Between a springy wire mat and a flat titanium plate, each electrolyzer cell needs a layer that lets hydrogen out sideways and current through.

- It lies in a window 548 mm square, with drilled-out corners.
- Height 1.3 mm, within ±0.03.
- The mat presses it against the plate with 1.6 MPa, evenly, for years.
- 2,450 A passes through from face to face.
- About 12 cm³/s of wet hydrogen at 30 bar leaves toward two opposite sides, where the frame has a collecting groove 2 mm wide along the whole edge.
- Surroundings: hydrogen and pure water at up to 80 °C, on the reducing side of the cell.
- We need 1,500 a year.

A machined plate with ribs would be heavy and slow to make for a layer that is mostly gas room. I crimp it from 316L foil, 0.15 mm thick, into square waves 1.3 mm high. Stainless steel serves on the reducing side, and a platinum coat keeps the contact resistance low.

The upright walls stand 1.9 mm apart, 289 of them, which makes the sheet 547.35 mm wide and leaves 0.65 mm of play in the window. Between walls the foil spans 1.75 mm. Only every second span touches the mat, so the pressure there is about 3 MPa. It bends the foil to 3 × 1.75² / (2 × 0.15²) = 204 MPa, close to the yield of soft 316L, and a wider pitch would raise that with the square.

The walls offer 289 × 0.15 × 547.5 = 23,700 mm² to the current, so the drop through them is about 0.1 mV. All channels run straight from one collecting groove to the other.

The part in FreeCAD (millimetres):

```python
"""Cathode flow field. Crimped foil with its channels along y; it lies on the spring mat and leads the hydrogen to the headers."""

import FreeCAD as App
import Part
from FreeCAD import Vector

CATHODE_FIELD_H, CATHODE_FOIL = 1.3, 0.15
WINDOW = 548
WINDOW_PLAY = 0.5
INLAY_W = WINDOW - WINDOW_PLAY  # of spring mat and cathode flow field
FIELD_PITCH, FIELD_WALLS = 1.9, 289


def row(count, pitch, about=(0,)):
    """Evenly spaced places about each of the given middles."""
    return [middle + (i - (count - 1) / 2) * pitch for middle in about for i in range(count)]


foil, height = CATHODE_FOIL, CATHODE_FIELD_H
upper, lower = [], []
for wall, x in enumerate(row(FIELD_WALLS, FIELD_PITCH)):
    rise = -1 if wall % 2 else 1
    upper += [(x - rise * foil / 2, z) for z in (foil, height)[::rise]]
    lower += [(x + rise * foil / 2, z) for z in (0, height - foil)[::rise]]
outline = [(upper[0][0], 0), *lower[:-1], (lower[-1][0], height), *upper[:0:-1]]
points = [Vector(x, -INLAY_W / 2, z) for x, z in outline]
profile = Part.Face(Part.makePolygon(points + points[:1]))
field = profile.extrude(Vector(0, INLAY_W, 0))

result = field
Part.show(result)
```
